Insulation is needed between the steel of a stator tooth and the coil wound on it, and between that coil and the next.

Take x outward from the motor's axis, along the tooth's middle. The tooth is 4.6 mm wide from x = 16.5 to the flat yoke at x = 24.2. The slot's corners at both ends of that length are rounded to 0.5 mm. At its inner end a shoe flares at 45° to 6.6 mm wide. The slot's middle, where the neighbouring segment's half begins, is a plane through the axis at 15°. The stack is 50 mm long, and the end turns cross it 2.1 mm beyond each end.

The coil is wound on the open tooth, before the segments close to a ring. Finished, its copper comes within 0.28 mm of the 15° plane. Expect 620 V peaks between phases and up to 121 °C. There are two sides to each of 12 teeth: 4.8 million pieces a year.

One creased strip of 0.25 mm polyester film covers all the steel that faces the copper in the slot. It starts with a 1.6 mm lip over the shoe's 1.4 mm flank, follows the tooth and crosses the whole yoke. It ends in a flap along the slot's middle, down to 16.4 mm from the axis.

The flap stands open while the coil is wound and is then folded over it. Each neighbour does the same, so two films, 0.5 mm in all, part the phases. A thicker standard film wouldn't fit: copper leaves 0.28 mm, and film and clearance take 0.27.

The strip is 53 mm long. It stands 1.5 mm out of each end for creepage, and stays below the end turns. Its ends are alike, so turned over it serves the tooth's other side, and one tool makes all of them. The film is formed hot over a ridge and trimmed. Polyester is usually rated for 130 °C, which leaves only 9 °C.

CAD program (build123d, mm):

```python
"""Slot liner."""

import math
from functools import cache
from build123d import *

SLOTS = 12
STACK_L = 50
TOOTH_W = 4.6
YOKE_X = 24.2
NECK_X = 16.5
SLOT_R = 0.5
LINER_T, LINER_OVER, LINER_LIP, FLAP_END, FLAP_GAP = 0.25, 1.5, 1.6, 16.4, 0.02


def tan(degrees):
    return math.tan(math.radians(degrees))


HALF_PITCH = 180 / SLOTS
LINER_L = STACK_L + 2 * LINER_OVER


def liner_line(depth):
    """The corners of the liner's section, that far from its back: lip, tooth, yoke, flap."""
    side, lip, skin = TOOTH_W / 2, LINER_LIP / math.sqrt(2), depth / math.sqrt(2)
    flap = Rot(0, 0, HALF_PITCH) * Pos(FLAP_END, -FLAP_GAP - depth)
    end, yoke = flap.position, YOKE_X - depth
    return [(NECK_X - lip + skin, side + lip + skin), (NECK_X + depth * tan(22.5), side + depth), (yoke, side + depth), (yoke, end.Y + (yoke - end.X) * tan(HALF_PITCH)), (end.X, end.Y)]


@cache
def make_slot_liner():
    """Creased film that lines shoe, tooth and the whole yoke. Its flap is held open for winding, then lies over the coil, so that two films part the phases.
    Its middle lies at z = 0, so that it serves either side."""
    back, face = liner_line(0), liner_line(LINER_T)
    with BuildPart() as liner:
        with BuildSketch():
            with BuildLine():
                FilletPolyline(*back, radius=SLOT_R)
                FilletPolyline(*face, radius=SLOT_R - LINER_T)
                Line(back[0], face[0])
                Line(back[-1], face[-1])
            make_face()
        extrude(amount=LINER_L / 2, both=True)
    return liner.part


result = make_slot_liner()
```
